Please design the body tube of an electric cylinder, 1,000 a year. It joins two 75 mm square caps with 8 mm corners, whose faces stand 352 mm apart. Measure from the front cap's face. Each cap is held by four M8 screws on a 56.5 mm square, reaching up to 19 mm past its face. The caps centre on 63.47 mm spigots, 6 mm long in front and 22 mm behind; the tube must fit either way round. A 1.2 mm rubber sheet at each joint is squeezed to 1 mm and must carry no clamping load.

Inside slide guides of 62.6 mm diameter with two opposite ribs, 8 mm wide, out to radius 34.1 mm. They travel from 23 to 283 mm and take 7.2 Nm of twist. Axial load is 3.9 kN. The front cap has round-backed switch slots with 5.5 mm mouths, at 27.5 mm pitch on one side and 18.5 mm on the other; they must run on. A grease needle enters at 176 mm, in line with a rib.

The same section runs the whole length, so it is an extrusion in 6063-T6. The die gives the slots, the rib grooves and the cores for the screws; the saw and one set-up at each end do most of the rest.

The 63 mm bore leaves 0.2 mm round the guides. The grooves are 8.3 mm wide and reach radius 34.5 mm, with 3 mm of wall outside them. Round the bore the wall is thinnest, 1.8 mm behind the lead-in chamfer, between an end bore and the closer pair of slots.

Each end is faced back by 1 mm except for four 13 mm lands round the screws. The caps clamp on these, metal to metal, and the rubber fills the gap. Both ends have the same 63.5 mm bore, 23 mm deep, which takes the longer spigot and lets the tube be turned round. The M8 threads run 22 mm from the lands. A 7 mm hole into one groove admits the grease needle.

The model, in CadQuery:

```python
"""Barrel. Z runs to the rear from the faced-back front end, which lies 1 mm behind the front cap's face; the lands reach z = -1 and 351."""

import math
import cadquery as cq

EDGE = 0.5  # lead-in chamfer
TAP_DRILL = {3: 2.5, 4: 3.3, 5: 4.2, 6: 5, 8: 6.8, 10: 8.5}
BODY, BODY_R = 75, 8
BOLT_SQUARE = 56.5  # ISO 15552, size 63: four M8
GASKET_T = 1
BARREL_L = 350
BORE, GROOVE_W, GROOVE_TOP = 63, 8.3, 34.5  # bore with two grooves against turning
REGISTER_D = 63.5
REGISTER_L = 23
BARREL_TAP_L = 21
LAND_D = 13
GREASE_PORT_D = 7
GREASE_PORT_Z = BARREL_L / 2
SLOT_PITCH = {-1: 27.5, 1: 18.5}
SLOT_W, SLOT_LIP, SLOT_R, SLOT_CENTRE, PROFILE_R = 5.5, 1.2, 3.5, 1.6, 0.4
SLOTS = [(side, way * pitch / 2) for side, pitch in SLOT_PITCH.items() for way in (-1, 1)]
BOLTS = [(i * BOLT_SQUARE / 2, j * BOLT_SQUARE / 2) for i, j in ((1, 1), (-1, 1), (-1, -1), (1, -1))]


def sensor_slot(side, y):
    """A round-bottomed slot behind two lips, in the face that looks toward +X (side 1) or -X (side -1)."""
    face = side * BODY / 2
    lip = face - side * SLOT_LIP
    bottom = face - side * (SLOT_CENTRE + SLOT_R)
    half = math.sqrt(SLOT_R**2 - (SLOT_CENTRE - SLOT_LIP) ** 2)
    return (
        cq.Workplane("XY")
        .moveTo(face, y - SLOT_W / 2)
        .lineTo(lip, y - SLOT_W / 2)
        .lineTo(lip, y - half)
        .threePointArc((bottom, y), (lip, y + half))
        .lineTo(lip, y + SLOT_W / 2)
        .lineTo(face, y + SLOT_W / 2)
        .close()
        .extrude(BARREL_L)
    )


# extruded profile
barrel = (
    cq.Workplane("XY")
    .rect(BODY, BODY)
    .extrude(BARREL_L)
    .edges("|Z")
    .fillet(BODY_R)
    .faces(">Z")
    .workplane()
    .hole(BORE)
    .faces(">Z")
    .workplane(origin=(0, 0, BARREL_L))
    .pushPoints(BOLTS)
    .hole(TAP_DRILL[8])
)
grooves = (
    cq.Workplane("XY")
    .rect(GROOVE_W, 2 * GROOVE_TOP)
    .extrude(BARREL_L)
    .edges("|Z")
    .fillet(PROFILE_R)
)
barrel = barrel.cut(grooves)
for side, y in SLOTS:
    barrel = barrel.cut(sensor_slot(side, y))

# register, lands and tapped holes, the same at both ends
register = (
    cq.Workplane("XZ", origin=(0, 0, BARREL_L))
    .polyline([
        (0, 0),
        (REGISTER_D / 2 + EDGE, 0),
        (REGISTER_D / 2, -EDGE),
        (REGISTER_D / 2, -REGISTER_L),
        (0, -REGISTER_L),
    ])
    .close()
    .revolve(360, (0, 0, 0), (0, 1, 0))
)
lands = (
    cq.Workplane("XY", origin=(0, 0, BARREL_L))
    .pushPoints(BOLTS)
    .circle(LAND_D / 2)
    .extrude(GASKET_T)
)
threads = (
    cq.Workplane("XY", origin=(0, 0, BARREL_L + GASKET_T))
    .pushPoints(BOLTS)
    .circle(8 / 2)
    .extrude(-(GASKET_T + BARREL_TAP_L))
)
middle = (0, 0, BARREL_L / 2)
barrel = (
    barrel.cut(register)
    .cut(register.mirror("XY", middle))
    .union(lands)
    .union(lands.mirror("XY", middle))
    .cut(threads)
    .cut(threads.mirror("XY", middle))
)

grease_port = (
    cq.Workplane("XZ", origin=(0, -BODY / 2, GREASE_PORT_Z))
    .circle(GREASE_PORT_D / 2)
    .extrude(-(BODY / 2 - GROOVE_TOP + 1))
)

result = barrel.cut(grease_port)
```
